On a desk plotter, the servo that lifts the carriage hangs from a removable hanger. This part joins that hanger to the carriage plate. Heights are from the lower of two dowels in the plate, distances out from the plate's face.
- The dowels are 2 mm across, stand 1.3 mm out of the plate and are 17 mm apart, one above the other.
- The hanger rests on a level seat at -23.3 mm. Two M3 screws hold it, 14.3 mm out and 13 mm apart, evenly about the dowels' line.
- The hanger's upright wall begins 21.3 mm out.
- The plate is 29 mm wide and ends at +21.8 mm.
- The lifting wheel pushes up with 1.2 N, 7.3 mm out. A stalled servo twists with 150 N mm about a line square to the plate.

Yearly need: ten.

A level seat on an upright plate calls for a plain angle. It is sawn 25 mm wide from 50 x 50 x 2 mm aluminium stock, with the legs trimmed to 46 and 21 mm. The upright leg runs from the seat past both dowels and gives a long glued face against the servo's twist. The width leaves 2 mm of plate on each side for glue. The level leg stops 0.3 mm short of the hanger's wall.

The lift load is small: 1.2 N × 7.3 mm = 9 N mm on a section of 25 × 2² / 6 = 16.7 mm³, about 0.5 MPa at the heel. The stalled servo twists the level leg harder: 3 × 150 / (25 × 2²) = 4.5 MPa, still little for aluminium.

The dowel holes are blind, 1.4 mm deep in the 2 mm wall. They fix the height of the seat, and with it the height of the wheel. The screw holes are 3.4 mm, so the hanger can be squared up before its screws are tightened.

CAD program (build123d, mm):

```python
"""Inner lift bracket. It lies on its glued face, with the heel on the y axis: x runs up the plate, z out from it.
The lower dowel, from which the brief takes its heights, is at x = 25.3."""

from build123d import *

sheet = 3  # white-faced MDF: tie, plates and links
lead_in = 0.3  # chamfer at the mouths of holes
plate_gap = 7.4
angle_wall = 2
dowel_d = 2
dowels_from_heel = (4, 21)
dowel_hole_depth = 1.4
lower_shelf_top = 63.5
inner_length = 46
bracket_leg = 21
bracket_width = 25
outer_top = 74.5
bracket_screw_x, bracket_screw_pitch, bracket_hole = -21, 13, 3.4
opening_length, opening_width, opening_corner = 23.3, 12.5, 1.25  # the standard opening for a 9 g servo case (SG90)
horn_face = 13
horn_seat_depth = 0.5
flange_thickness = 0.8
washer_thickness = 0.5
plate_face = plate_gap / 2 + sheet
lower_ears = lower_shelf_top - angle_wall
lower_level = lower_ears + horn_face - horn_seat_depth
upper_level = lower_level + sheet + washer_thickness + flange_thickness
upper_ears = upper_level + sheet - horn_seat_depth + horn_face
upper_heel, inner_heel = upper_ears - angle_wall, outer_top - 2 * angle_wall
upper_dowels = [upper_heel + step for step in dowels_from_heel]
inner_dowel_holes = [z - inner_heel for z in upper_dowels]


def with_lead_in(d):
    """The sizes of a countersunk hole whose mouth is broken by the lead-in."""
    return {"radius": d / 2, "counter_sink_radius": d / 2 + lead_in, "counter_sink_angle": 90}


inner_screw_face = Plane.YZ.shift_origin((0, 0, -plate_face - bracket_screw_x)).offset(angle_wall)
length = inner_length
leg = bracket_leg
width = bracket_width
opening_x = None
screws_from = inner_screw_face
dowels_from = [-Plane.XY.shift_origin((x, 0, 0)) for x in inner_dowel_holes]

with BuildPart() as bracket:
    with BuildSketch(Plane.XZ):
        Polygon((0, 0), (length, 0), (length, angle_wall), (angle_wall, angle_wall), (angle_wall, leg), (0, leg), align=None)
    extrude(amount=width / 2, both=True)
    if opening_x:
        with BuildSketch():
            with Locations((opening_x, 0)):
                RectangleRounded(opening_length, opening_width, opening_corner)
        extrude(amount=angle_wall, mode=Mode.SUBTRACT)
        chamfer(bracket.faces().sort_by(Axis.Z)[0].inner_wires()[0].edges(), lead_in)
    if screws_from:
        with Locations(screws_from), GridLocations(bracket_screw_pitch, 0, 2, 1):
            CounterSinkHole(**with_lead_in(bracket_hole))
    for mouth in dowels_from:
        with Locations(mouth):
            CounterSinkHole(**with_lead_in(dowel_d), depth=dowel_hole_depth)

result = bracket.part
```
